- Drives and carries one drive wheel of a vehicle that weighs some 265 kg loaded, so that the gearbox shaft bears no wheel load.
- Datum: the gearbox's front face; distances run outward.
- Gearbox shaft: 14 mm, reaching to 35 mm, with a 5 mm key from 11 to 33 mm that stands 2 mm proud. Nothing else centres the gearbox; once centred, it is held fast by four screws on the plate that carries the bearings' housing.
- Two 6005 bearings (25 x 47 x 12 mm) side by side from 13 to 37 mm. Their housing ends at 41.5 mm, and a circlip inside it leaves a 43 mm opening.
- Wheel: web seat at 50 mm, centre bore 25 mm, four M6 screw holes on a 42 mm circle. The tyre's middle is at 37.5 mm.
- Loads: 410 N upright, 250 N sideways at 75 mm radius, 17 N m steady and 44 N m peak torque.
- Needed: 200 a year.

I make it a sleeve over the gearbox shaft: bore 14 H7 inside, 25 mm bearing journal outside. Since the shaft alone centres the gearbox, and screws then hold it fast, any error between bore and journal would force the shaft sideways at every turn and load the gearbox's bearings. Both are turned in one holding and kept within 0.02 mm.

A 30 mm shoulder at 37 mm stops the outer bearing, and a circlip groove just inside 13 mm holds the inner one. The 30 mm neck passes freely through the housing's circlip. The 56 mm flange begins at 43 mm, clear of the housing by 1.5 mm, and gives 7 mm of thread for the wheel's four M6 screws. A 4 mm pilot centres the wheel.

The keyway is broached right through. At 44 N m the key's flank sees 6.3 kN over 22 x 2 mm, 143 MPa, which C45 takes. The side force bends the journal with 19 N m, only about 14 MPa. The axle is blackened.

CAD program (CadQuery, mm):

```python
"""Axle."""

import cadquery as cq

SERVO_SHAFT = 14
KEY_W = 5
KEYWAY = 9.3
HUB_SEAT = 13
AXLE_D = 25
AXLE_FACE = 50
WHEEL_PCD = 42


def section(points):
    """Half section of a round piece through corners (diameter, z)."""
    return cq.Workplane("XZ").polyline([(d / 2, z) for d, z in points]).close()


def make_axle():
    """Keyed on the gearbox's shaft, with a DIN 471 circlip's groove and a pilot for the wheel."""
    clip, shoulder, pilot = HUB_SEAT - 0.1, HUB_SEAT + 24, AXLE_D - 0.05
    axle = section([(SERVO_SHAFT, 9), (AXLE_D, 9), (AXLE_D, clip - 1.3), (23.9, clip - 1.3), (23.9, clip), (AXLE_D, clip), (AXLE_D, shoulder), (30, shoulder),
                    (30, AXLE_FACE - 7), (56, AXLE_FACE - 7), (56, AXLE_FACE), (pilot, AXLE_FACE), (pilot, AXLE_FACE + 4), (SERVO_SHAFT, AXLE_FACE + 4)])
    axle = axle.revolve(360, (0, 0, 0), (0, 1, 0))
    axle = axle.faces("<Z or >Z").edges().chamfer(0.5)
    axle = axle.edges("%CIRCLE").edges(cq.selectors.RadiusNthSelector(-1)).chamfer(0.5)

    keyway = cq.Workplane("XY", origin=(0, 0, 9)).box(KEYWAY, KEY_W, AXLE_FACE + 4 - 9, centered=(False, True, False))
    wheel_holes = cq.Workplane("XY", origin=(0, 0, AXLE_FACE)).polarArray(WHEEL_PCD / 2, 45, 360, 4).circle(6 / 2).extrude(-7)
    return axle.cut(keyway).cut(wheel_holes)


result = make_axle()
```
